- One of two hinged blades on a propeller that turns clockwise seen from above.
- Datum: hinge axis at mid-height of the hinge; x outward, z up.
- Hinge post: 3 mm in diameter, 5.6 mm from the rotor axis. The gap between hub and cap is 2.7 mm high. A 2.9 mm pillar stands on the rotor axis.
- Must fold at least 125° either way, over a motor 18.2 mm across whose cover lies 4.7 mm below the datum.
- Neighbouring rotor axes are 114 mm apart. The aircraft's back comes within 4.5 mm below the datum under the disc's inner edge.
- Lift 0.16 N in hover at about 9,500 rpm, 0.32 N at 13,500 rpm.
- Hits furniture now and then.
- Make 800,000 a year.

Large discs save hover power, so the blade runs 45.6 mm out from its hinge. That makes a 102 mm propeller and leaves about 11.5 mm to the next one.

The chord is widest, 12.6 mm, at 19 to 25 mm out. Pitch peaks at 16.5° and falls to 9° at the tip, where the air meets the blade faster. The root starts flat to fit between hub and cap. Thickness drops from 1.6 mm near the eye to 0.65 mm at the tip, which keeps the blade near 0.42 g.

At full speed it pulls with 0.00042 × 0.0245 × 1,414² = 21 N. The eye, 6 mm across and 2.4 mm thick round a 3.2 mm hole, carries that at 21 / (2 × 1.4 × 2.4) = 3.1 MPa. It has 0.15 mm of play above and below, so the blade swings freely.

Nylon 6 bends in a strike where a brittle plastic would chip. The blade is injection moulded, parted along its two edges.

The model, in build123d:

```python
"""Blade A."""

import math
from build123d import *

POST_D = 3
EYE_D = 6
EYE_T = 2.4
BLADE = ((2, 1.9, -1.9, 0, 1.9), (4.5, 2.4, -3, 4, 1.6), (8, 3.4, -5.4, 8, 1.25), (13, 4.1, -7.2, 14, 1.05), (19, 4.6, -8, 16.5, 0.95), (25, 4.7, -7.9, 14.5, 0.9),
         (31, 4.4, -7, 12.5, 0.8), (37, 3.8, -5.4, 11, 0.75), (42, 3, -3.6, 9.5, 0.7), (45.6, 2.2, -2.2, 9, 0.65))
BLADE_EDGE, CAMBER = 0.35, 0.03


def blade_camber(lead, trail, pitch):
    return CAMBER * (lead - trail) * min(pitch / 14, 1)


def blade_edges(hand, x, lead, trail, pitch):
    """The middles of the leading and of the trailing edge."""
    return [Vector(x, -hand * y, y * math.tan(math.radians(pitch))) for y in (lead, trail)]


hand = 1

def section(x, lead, trail, pitch, thick):
    a, b = blade_edges(hand, x, lead, trail, pitch)
    edge, camber = max(BLADE_EDGE, thick - 0.85) / 2, blade_camber(lead, trail, pitch)
    sides = [Edge.make_bezier(a + Vector(0, 0, side * edge), *(a + (b - a) * f + Vector(0, 0, side * edge + share * (camber + side * (thick / 2 - edge))) for f, share in ((0.2, 1.55), (0.6, 1.1))), b + Vector(0, 0, side * edge)) for side in (1, -1)]
    return Wire([sides[0], Edge.make_line(sides[0] @ 1, sides[1] @ 1), sides[1], Edge.make_line(sides[1] @ 0, sides[0] @ 0)])

with BuildPart() as part:
    add(Solid.make_loft([section(*row) for row in BLADE]))
    Cylinder(EYE_D / 2, EYE_T)
    Hole(POST_D / 2 + 0.1)

result = part.part
```
